Side plate of a fan module: joins two end frames, latches, and carries finger grip and connector. Datums: module side (depth), fan axis (height), bay middle (length).

Frame rails face outward at ±24 mm, from 1.8 mm deep; tabs 1.7 mm deep rise 1.5 mm above them, −9.8 to 4.8 mm high. Plate recess: −20.2 to 15.2 mm. Guides: 26.2 mm (inlet), 27.7 mm (outlet); frames cannot shift; prevent reversed fitting.

Sprung hook, its middle 0.5 mm toward the outlet: 20 mm wide, 15 mm finger gap, underside 30.2 mm high, tip 6.2 mm deep. A ridge 24.8 mm high, 9.8 mm deep can stop the grip.

Connector: 13 × 4.7 mm, a 2.7 mm high groove in each end at −21.25 mm, 2 mm toward the inlet, floating 0.4 mm each way. Leads: 1.7 mm deep, 0 to 18 mm toward the outlet, −15 to −5 mm high.

Release within 15 N, hold 6.4 N. 500,000 a year.

Latch, grip and connector mount all need spring, so one polycarbonate V0 moulding does all three, in a two-plate mould.

Below the 1.7 mm plate stand two prongs, 1.1 mm thick and 2.5 mm high, that enter the connector's grooves. They are 14 mm apart, and their barbs catch 1 mm behind its 4.7 mm body, which gives about 0.5 mm of float each way. Snapping it in bends each prong by 0.7 mm, about 4% strain, so it is done once.

A 0.7 mm pocket keeps the plate off the leads.

Ramped bars across both ends snap behind the frames' tabs. The outlet ears reach 27.5 mm, too far for the inlet guides, so the module cannot go in reversed.

Two tapered arms rise from a short web to a hollowed pad, whose lips reach 2 mm under the hook. The pad meets the ridge after about 3.7 mm. I estimate 5 N to release; this needs testing.

The part in CadQuery (millimetres):

```python
"""Left latch plate. It also carries the plug, which floats between two barbed prongs under its lower edge."""

import math
import cadquery as cq

DRAFT = 0.6  # on the prongs
WALL_DRAFT = 1
SLOPE = math.tan(math.radians(DRAFT))
FAN_DEPTH = 38
HEIGHT = 61
FLOAT_GAP = 1.5  # between frame and fan
RAIL_T = 3.5
PLATE_L, PLATE_T, PLATE_BOTTOM, PLATE_ROUND = 52, 1.7, -20, 0.4
RIGHT_TOP, LEFT_TOP = 19.5, 15
EAR_H, EAR_OUT, NOTCH_X, BAR_W, BAR_T = 10, 1.5, 19, 1.8, 1.9  # the ears stand out at the outlet end, which keys the module
BAR_LEAD = (1.1, 1.5)  # the ramp that takes a bar over its tab
GRIP_W = 20.5
GRIP_SHIFT = 0.5
ARM_W = 2.6
ARM_ROOT_R = 3
ARM_FOOT_R = 1.5
ARM_KNEE = 19.6
ARM_OUTSIDE = [(ARM_KNEE, 0), (23.8, -2.8), (28.2, -7)]  # an arc through y, z
ARM_INSIDE = [(18.2, -PLATE_T), (23, -3.85), (27.2, -7.4)]  # the arms taper, which spreads their strain
RIBS_AT, RIB_R, RIB_H = (0.3, 0.5), 0.5, 0.2  # along the arms' inner sides, off the track of the cage's hook
PAD_Y, PAD_IN, PAD_T, PAD_W, PAD_ROUND, SCOOP_W, SCOOP = 28, 9.2, 2, 5, 0.45, 15.4, 2.2
LEDGE_W, LEDGE_DEPTH = 1.1, 0.2  # a step along the pad's back
LEAD_POCKET, LEAD_POCKET_SIZE, LEAD_POCKET_AT = 0.7, (19, 10), (8.7, -10)
PRONG_T, PRONG_H, PRONG_BARB, PRONG_LEAD, PRONG_ROOT = 1.1, 2.5, 1.2, 1.4, 3  # two prongs hold the plug
PLUG_L = 13
PLUG_W = 4.7
PLUG_Y = 2
PLUG_FLOAT = 0.5
FRAME_Y = FAN_DEPTH / 2 + FLOAT_GAP
PRONG_GAP = PLUG_L + 2 * PLUG_FLOAT
PRONG_CATCH = PLATE_T + PLUG_W + 2 * PLUG_FLOAT


def arm_root(top):
    """Where the arms part; the web below stiffens them."""
    return (top + RIGHT_TOP) / 2


def finger_grip(top):
    """Two springy arms that lean inward to a finger pad; each ends in a heel under its back."""
    # A sprung hook of the cage lies 2 mm on the pad's two lips; as the module is lifted, it slides down the arms' smooth backs
    back, lean = -PAD_IN, PAD_W * math.tan(math.radians(WALL_DRAFT))
    front = back + PAD_W
    plan = (
        cq.Workplane("XZ")
        .moveTo(-SCOOP_W / 2, front)
        .lineTo(lean - GRIP_W / 2, front)
        .lineTo(-GRIP_W / 2, back)
        .lineTo(GRIP_W / 2, back)
        .lineTo(GRIP_W / 2 - lean, front)
        .lineTo(SCOOP_W / 2, front)
        .threePointArc((0, front - SCOOP), (-SCOOP_W / 2, front))
        .close()
        .extrude(-2 * PAD_Y)
        .edges("|Y")
        .fillet(1.5 * PAD_ROUND)
    )
    ledge = cq.Workplane("XY", origin=(0, PAD_Y + PAD_T - LEDGE_DEPTH, back + LEDGE_W - PAD_W)).box(
        2 * GRIP_W, PAD_T, PAD_W, centered=(True, False, False)
    )
    pad = (
        cq.Workplane("YZ", origin=(-GRIP_W, 0, 0))
        .polyline([(PAD_Y, back), (PAD_Y + PAD_T, back), (PAD_Y + PAD_T - lean, front), (PAD_Y + lean, front)])
        .close()
        .extrude(2 * GRIP_W)
        .intersect(plan)
        .faces("<Y or >Y")
        .edges()
        .fillet(PAD_ROUND)
        .cut(ledge)
    )

    half = GRIP_W / 2 + ARM_FOOT_R
    arm = (
        cq.Workplane("YZ", origin=(-half, 0, 0))
        .moveTo(*ARM_OUTSIDE[0])
        .threePointArc(ARM_OUTSIDE[1], ARM_OUTSIDE[2])
        .lineTo(PAD_Y + PAD_T / 2, back + 1)
        .lineTo(PAD_Y + PAD_T / 2, back)
        .lineTo(ARM_INSIDE[-1][0], back)
        .lineTo(*ARM_INSIDE[-1])
        .threePointArc(ARM_INSIDE[1], ARM_INSIDE[0])
        .lineTo(LEFT_TOP - 2, -PLATE_T)
        .lineTo(LEFT_TOP - 2, 0)
        .close()
        .extrude(2 * half)
        .edges(cq.selectors.NearestToPointSelector((0, ARM_INSIDE[-1][0], back)))
        .fillet(PAD_ROUND)
    )
    sides = (
        cq.Workplane("XY")
        .center(0, top + HEIGHT / 2)
        .rarray(2 * GRIP_W - 0.2, 1, 2, 1)
        .rect(GRIP_W, HEIGHT)
        .extrude(2 * back)
        .edges("|Z")
        .fillet(ARM_FOOT_R)
    )
    opening = (
        cq.Workplane("XY")
        .center(0, arm_root(top) + HEIGHT / 2)
        .rect(GRIP_W - 2 * ARM_W, HEIGHT)
        .extrude(2 * back)
        .edges("|Z")
        .fillet(ARM_ROOT_R)
    )
    grip = arm.cut(sides).cut(opening)

    outside = cq.Edge.makeThreePointArc(*[cq.Vector(0, y, z) for y, z in ARM_OUTSIDE])
    rib_x = GRIP_W / 2 - ARM_W + RIB_R - RIB_H
    for at in RIBS_AT:
        rib = outside.positionAt(at)
        grip = grip.union(
            cq.Workplane("XY", origin=(0, rib.y, rib.z - RIB_R))
            .pushPoints([(-rib_x, 0), (rib_x, 0)])
            .circle(RIB_R)
            .extrude(-2 * RIB_R)
        )
    return grip.union(pad)


def latch_plate(top, outlet):
    """Its four ears run in the cage; the bar across one end is hooked behind a frame's tab, and the other bar snaps over its tab."""
    middle, high = (top + PLATE_BOTTOM) / 2, top - PLATE_BOTTOM
    notches = (
        cq.Workplane("XY")
        .center(0, middle)
        .rarray(4 * NOTCH_X, 1, 2, 1)
        .rect(2 * NOTCH_X, high - 2 * EAR_H)
        .extrude(-PLATE_T)
    )
    plate = (
        cq.Workplane("XY")
        .center(outlet * EAR_OUT / 2, middle)
        .rect(PLATE_L + EAR_OUT, high)
        .extrude(-PLATE_T)
        .cut(notches)
        .edges(">Z or (|Z and (<X or >X))")  # the outer face's rim and the ears' corners
        .fillet(PLATE_ROUND)
    )
    rail, tip = FRAME_Y + RAIL_T, -PLATE_T - BAR_T
    bar = [(rail, -PLATE_T), (rail, tip + BAR_LEAD[1]), (rail + BAR_LEAD[0], tip), (rail + BAR_W, tip), (rail + BAR_W, -PLATE_T)]
    for side in (-1, 1):
        plate = plate.union(
            cq.Workplane("XZ", origin=(0, top, 0))
            .polyline([(side * x, z) for x, z in bar])
            .close()
            .extrude(high)
        )
    return plate.union(finger_grip(top).translate((outlet * GRIP_SHIFT, 0, 0)))


inner, catch, tip = PRONG_GAP / 2, -PRONG_CATCH, -PRONG_CATCH - PRONG_LEAD
run = SLOPE * PRONG_CATCH
drafted = (
    cq.Workplane("XY", origin=(0, PLATE_BOTTOM - PRONG_H / 2, -PLATE_T))
    .rect(2 * PRONG_GAP, PRONG_H)
    .extrude(tip, taper=DRAFT)
)
root = cq.Workplane("XY", origin=(inner + run, PLATE_BOTTOM - PRONG_H, -PLATE_T)).box(
    PRONG_ROOT, 2 * PRONG_H, PLATE_T, centered=False
)
prongs = (
    cq.Workplane("XZ", origin=(0, PLATE_BOTTOM, 0))
    .polyline([
        (inner + run, -PLATE_T), (inner, catch), (inner - PRONG_BARB, catch), (inner - PRONG_BARB, catch - 0.3), (inner + 0.3, tip),
        (inner + PRONG_T, tip), (inner + PRONG_T + 2 * run, -PLATE_T),
    ])
    .close()
    .extrude(PRONG_H)
    .intersect(drafted)
    .union(root)
    .mirror("YZ", union=True)
)
lead_pocket = cq.Workplane("XY", origin=(*LEAD_POCKET_AT, -PLATE_T)).box(*LEAD_POCKET_SIZE, 2 * LEAD_POCKET)

result = latch_plate(LEFT_TOP, 1).union(prongs.translate((-PLUG_Y, 0, 0))).cut(lead_pocket)
```
